This floor closes the hot, removable module of an ion source, spreads its gas and guides it home. Datum: axis and underside; angles from +X.

- **Above:** a wall, 58 mm bore and 60 mm outside; a flat cover with six 1 mm gas holes at radius 14 mm, every 60° from 0°.
- **Screws:** M4 at radius 32.5 mm, 0° and 180°; M3 at radius 23.6 mm, 30°, 150° and 270°, pulling 60 N each.
- **Gas nozzle:** 3.94 mm, rising 3.3 mm in at radius 15 mm, -30°; up to 0.8 mm off line.
- **Live pin:** 3.06 mm, 300 V, radius 23.6 mm, 60°; 0.9 mm gap or more.
- **Magnet:** 13 mm across, its top 2.8 mm in. Don't shunt its field.
- **Guide pins:** 5 mm with 1.5 mm tips, at radius 38.5 mm (40°) and 34 mm (220°). Catch them from 2.5 mm aside; a reversed module must stop on them.

It moves inside an 88 mm bore, at about 700 °C in vacuum. 150 a year.

A magnetic floor would short the field at the magnet's top, so this one is 304 stainless. Ears and pockets on both faces make it a milling job; 3.2 mm blends at the ears suit a 6 mm cutter.

A 21 x 3.5 mm pocket clears the magnet's top by 0.7 mm. Round it, a groove 5 mm wide and 2.5 mm deep feeds the six holes. The inlet lies midway between two of them. Its 4 mm bore fits the nozzle with 0.06 mm play, which is the seal, and a 7 mm funnel catches the tip.

The guide holes are 5.5 mm, opened to 6.5 mm below, so a 1.5 mm tip enters from 2.5 mm aside. Both guide ears reach radius 43 mm, 1 mm inside the bore. When the module is reversed, each tip therefore meets solid metal.

The live pin has a 7 mm hole, almost 2 mm clear all round. A 57.9 mm spigot centres the wall.

The part in build123d (millimetres):

```python
"""Enclosure floor."""

from math import cos, radians, sin
from build123d import *

CLEAR = {3: 3.4, 4: 4.5, 5: 5.5}
LEAD_IN = 0.5
PLAY = 0.1
GUIDE_ANGLE = 40
GUIDE_RADII = (38.5, -34)
GUIDE_HOLE = 5.5
STACK_R = 23.6
STACK_ANGLES = (30, 150, 270)
PIN_ANGLE = 60
WALL_D, WALL_BORE = 60, 58
FLOOR_T, EAR_T, EAR_W, EAR_R, EAR_BLEND, EAR_ANGLES = 5, 3.5, 9, 32.5, 3.2, (0, 180)
POCKET_D, POCKET_DEPTH, EAR_HOLE, PIN_HOLE = 21, 3.5, 4.3, 7
GAS_ANGLE = -30
GAS_R = 15
GROOVE_W, GROOVE_DEPTH, INLET_D, FUNNEL_D = 5, 2.5, 4, 7
UP = (Align.CENTER, Align.CENTER, Align.MIN)


def polar(r, angle, across=0):
    a = radians(angle)
    return r * cos(a) - across * sin(a), r * sin(a) + across * cos(a)


def around(r, angles):
    return [polar(r, angle) for angle in angles]


STACK_AT = around(STACK_R, STACK_ANGLES)
EAR_AT = around(EAR_R, EAR_ANGLES)
PIN_AT = [polar(STACK_R, PIN_ANGLE)]
GAS_AT = [polar(GAS_R, GAS_ANGLE)]
GUIDE_AT = [polar(r, GUIDE_ANGLE) for r in GUIDE_RADII]


def pierce(holes):
    """Through holes along z in the piece that is being built."""
    for d, places in holes:
        with Locations(*places):
            Hole(d / 2)


with BuildPart() as floor:
    with BuildSketch() as outline:
        Circle(WALL_D / 2)
        SlotCenterToCenter(2 * EAR_R, EAR_W)
        SlotCenterToCenter(2 * max(GUIDE_RADII), EAR_W, rotation=GUIDE_ANGLE)  # these ears run in the shell's bore
        fillet(outline.vertices().filter_by(lambda corner: Vector(corner).length < EAR_R), EAR_BLEND)
    extrude(amount=EAR_T)
    Cylinder((WALL_BORE - PLAY) / 2, FLOOR_T, align=UP)
    with BuildSketch(Plane.XY.offset(FLOOR_T)):  # ring manifold
        Circle(GAS_R + GROOVE_W / 2)
        Circle(GAS_R - GROOVE_W / 2, mode=Mode.SUBTRACT)
    extrude(amount=-GROOVE_DEPTH, mode=Mode.SUBTRACT)
    Hole(POCKET_D / 2, POCKET_DEPTH)  # the magnet's top stands in here, clear of the metal
    pierce([(EAR_HOLE, EAR_AT), (CLEAR[3], STACK_AT), (PIN_HOLE, PIN_AT)])
    for d, sink, places in ((INLET_D, FUNNEL_D, GAS_AT), (GUIDE_HOLE, GUIDE_HOLE + 2 * LEAD_IN, GUIDE_AT)):
        with Locations(*places), Locations(Rot(X=180)):
            CounterSinkHole(d / 2, sink / 2, counter_sink_angle=90)

result = floor.part
```
